This piece joins a drone's folding arm tube to its hinge. Measure from the vertical hinge pin, x outward along the arm. The pin is 7.92 mm in diameter and stands 28 mm beside the tube's axis.

- Tube: carbon, 40 mm outside, 37 mm bore, starting at x = 12.
- Fork: glass-filled nylon, 40.2 mm high at its narrowest, centred on the tube's axis. Its back wall is at x = -8. A locking sleeve closes the front at x = 9.
- Two 5 mm pegs come through the tube's wall from the pin's side at x = 24 and 44, and must enter your piece to clock it.
- Two 4.5 mm leads and one of 3 mm pass through, with a plug of 21 x 10.4 mm.

The arm swings 113° by hand. If it isn't locked, somebody may press on its end with 100 N, up or down, 443 mm from the pin. It works wet, from -10 to 40 °C. We need 12,000 a year.

100 N at 443 mm is 44 N m, and the pin is beside the tube, so the head between them is twisted. I make the head as tall as the fork allows, 40.0 mm, and 16.2 mm thick, from x = -7.5 to 8.7, which clears both the back wall and the sleeve. The pin's bore takes the moment as a couple: 44 N m over about 27 mm is 1.6 kN in each half, or a mean of 10 MPa on 8 x 20 mm and twice that at the bore's ends. The twisted head is worse, at an estimated 45 to 60 MPa against about 100 for damp nylon; this must be tested.

Glass-filled nylon, moulded, gives head and spigot in one piece. The fork is of nylon too, so both swell alike in the wet and the head keeps its 0.1 mm above and below. Pockets from both faces keep the head's walls near 4 mm, with a web between them; the thinnest wall, between pocket and pin's bore, is 2.7 mm. The eye is rounded to swing clear of the fork's back.

The spigot is 36.8 mm across and 50 mm long, which leaves 0.1 mm a side for adhesive. A slide forms the bore, 30.5 mm at its narrowest, so the plug passes. The pin's bore is reamed to 8.0 mm, which gives the pin 0.08 mm of play, and the 5.1 mm peg holes are drilled in one jig.

The model, in build123d:

```python
"""Hinge plug."""

import functools
import math
from build123d import *

def tan(angle):
    return math.tan(math.radians(angle))


ADD = Mode.ADD
CUT = Mode.SUBTRACT
X, Y, Z = Vector(1, 0, 0), Vector(0, 1, 0), Vector(0, 0, 1)
SIDES = (1, -1)
DRAFT = 1
CORE_DRAFT = 0.6
TUBE_D = 40
TUBE_BORE = 37
PIN_Y = -28
PIN_D = 8
FORK = 20.1
FRAME_FRONT = 9
PLUG_START, TUBE_START, PLUG_END, EYE_R = 0.5, 12, 62, 7.5
SHELL_PEGS_X = (24, 44)
PEG_HOLE = 5.1


def polygon(points, plane=Plane.XY):
    """A face through (u, v) or (u, v, corner radius)."""
    face = Face(Wire.make_polygon([p[:2] for p in points]))
    if face.normal_at().Z < 0:
        face = Face(Wire.make_polygon([p[:2] for p in reversed(points)]))
    for radius in {p[2] for p in points if len(p) > 2}:
        corners = [Vector(p[:2]) for p in points if p[2:] == (radius,)]
        face = face.fillet_2d(radius, [v for v in face.vertices() if any((Vector(v) - c).length < 1e-6 for c in corners)])
    return plane * face


def level(z):
    return Plane.XY.offset(z)


def block(points, plane, way, length, draft=0, mode=ADD):
    """Feature: an outline extruded one way, narrowing by its draft."""
    face = polygon(points, plane)
    add(extrude(face if face.normal_at().dot(way) > 0 else -face, length, taper=draft, mode=Mode.PRIVATE), mode=mode)


def parted(points, plane, up, down, draft=DRAFT, mode=ADD):
    """Feature: an outline extruded both ways from a parting plane."""
    block(points, plane, plane.z_dir, up, draft, mode)
    block(points, plane, -plane.z_dir, down, draft, mode)


def turned(profile, at=(0, 0, 0), way=Z, mode=ADD):
    """Feature: a profile of (radius, length) revolved about an axis."""
    way = Vector(way).normalized()
    out = Plane(at, z_dir=way).x_dir
    add(revolve(polygon(profile, Plane(at, x_dir=out, z_dir=out.cross(way))), Axis(at, way), mode=Mode.PRIVATE), mode=mode)


def post(at, way, d, length, draft=0, mode=ADD):
    """Feature: a round boss that narrows by its draft."""
    turned([(0, 0), (d / 2, 0), (d / 2 - length * tan(draft), length), (0, length)], at, way, mode)


def hole(at, way, d, depth, draft=0):
    post(at, way, d, depth, draft, CUT)


def plug_core():
    with BuildPart() as core:
        post((PLUG_END, 0, 0), -X, 32, PLUG_END + EYE_R + 1, CORE_DRAFT)
    return core.part


@functools.cache
def make_hinge_plug(finished=True):
    """Bonded into the arm tube. Its head fills the fork and turns on the hinge pin; it is to bear 100 N on the end of an unlocked arm.
    x counts from the pin, y and z from the tube's axis: the pin stands at y = -28."""
    half, r, front, wall = FORK - 0.1, TUBE_BORE / 2 - 0.1, FRAME_FRONT - 0.3, 3.8
    head = [(front, 0), (PLUG_START, 0), (-EYE_R, PIN_Y + 12, 8), (-EYE_R, PIN_Y - EYE_R, EYE_R - 0.1), (front, PIN_Y - EYE_R, EYE_R + 1)]
    with BuildPart() as cells:
        for s in SIDES:
            block([(front - wall, -6), (wall - EYE_R, PIN_Y + 11), (wall - EYE_R, PIN_Y + 6.5), (0, PIN_Y + 7.5), (front - wall, PIN_Y + 5)],
                  level(s * half), -s * Z, half - 2, CORE_DRAFT)
        hole((-EYE_R, 0, 0), X, TUBE_D - 1, 20)
    with BuildPart() as plug:
        parted(head, Plane.XY, half, half, CORE_DRAFT)
        add(cells.part, mode=CUT)
        turned([(0, PLUG_START - 0.4), (TUBE_D / 2 - 0.2, PLUG_START + 0.4), (TUBE_D / 2 - 0.1, TUBE_START), (r, TUBE_START), (r, PLUG_END - 1.5),
                (r - 1, PLUG_END), (0, PLUG_END)], way=X)
        add(plug_core(), mode=CUT)
        for s in SIDES:
            hole((0, PIN_Y, s * half), -s * Z, PIN_D - 0.2, half, 0.5)
        if finished:
            hole((0, PIN_Y, -half), Z, PIN_D, 2 * half)
            for x in SHELL_PEGS_X:
                hole(X * x, -Y, PEG_HOLE, TUBE_D)
    return plug.part


result = make_hinge_plug()
```
